Two flange bearings and a turning shaft end on the outside of a scrap crusher have to be boxed in against fingers and foam dust, 40 times a year. Take the crusher's flat wall and the top of its base plate as datums: the shaft end stands out 64 mm from the wall, a second shaft of 40 mm runs on outward at 140 mm above the base, and another guard begins 75 mm from the wall. Two closing plates stand with their inner faces 273 mm to the left of the shafts' axis and 153 mm to the right, seen from outside, and the crusher's top, 420 mm above the base, should run on flush.

The wall, the base and the two closing plates already shut four sides, so this piece needs only a top and a face. One fold in 2 mm S235 sheet gives both. Laser cutting and a press brake suit forty a year.

The strip is 273 + 153 = 426 long, to butt between the closing plates, where it can be welded. Its top lies at 420, flush with the crusher. Outside it is 75 deep, which fills the room up to the next guard; inside, the face lies at 73 and clears the shaft end by 9.

The running shaft passes through a hole of 44, which leaves 2 mm all round. It is a closed hole, not a slot, so the cover slides on over the shaft's free end and leaves no opening below it.

CAD program (OpenSCAD, mm):

```openscad
// Side cover. Top and face, drawn out along Z from the right closing plate to the left one, as seen from outside.
//
// The origin lies on the crusher's wall and the base's top, at the right plate's inner face; +X looks outward, +Y up.

$fn = 96;
eps = 0.01;

CRUSHER_UNIT_SIZE = 115;  // helical bevel gearbox on frame 100L
STUB_D = 40;
MOUTH_GUARD_X = 676;
CRUSHER_X = 950;
CRUSHER_Y = 810;
CRUSHER_END = 1105;
CRUSHER_H = 430;
CRUSHER_T = 8;
WALL_Y = CRUSHER_Y + CRUSHER_T;
BASE_T = 10;
GEARBOX_PAD_H = 25;
ROTOR_D = STUB_D;
ROTOR_Z = BASE_T + GEARBOX_PAD_H + CRUSHER_UNIT_SIZE;
GUARD_T = 2;
GUARD_Y = 895;
SIDE_COVER_X = [MOUTH_GUARD_X - CRUSHER_X, CRUSHER_END - CRUSHER_X - GUARD_T / 2];  // the middles of the two closing plates, from the shafts' axis
SIDE_COVER_H = CRUSHER_H - BASE_T;  // the height above the base
SIDE_COVER_W = GUARD_Y - GUARD_T - WALL_Y;

front = SIDE_COVER_X[0];
back = SIDE_COVER_X[1];

// A rectangle from [low, low] to [w, h], its far corner rounded.
module rounded_corner(w, h, r, low = 0) {
    hull() {
        translate([low, low]) square([w - low, h - r - low]);
        translate([low, low]) square([w - r - low, h - low]);
        translate([w - r, h - r]) circle(r);
    }
}

// The bent sheet, with an inside radius equal to its thickness.
module strip_section(w, h, t) {
    difference() {
        rounded_corner(w, h, 2 * t);
        rounded_corner(w - t, h - t, t, -eps);
    }
}

difference() {
    linear_extrude(back - front - GUARD_T)
        strip_section(SIDE_COVER_W, SIDE_COVER_H, GUARD_T);

    translate([SIDE_COVER_W - GUARD_T - eps, ROTOR_Z - BASE_T, back - GUARD_T / 2])
        rotate([0, 90, 0])
            cylinder(d = ROTOR_D + 4, h = GUARD_T + 2 * eps);
}
```
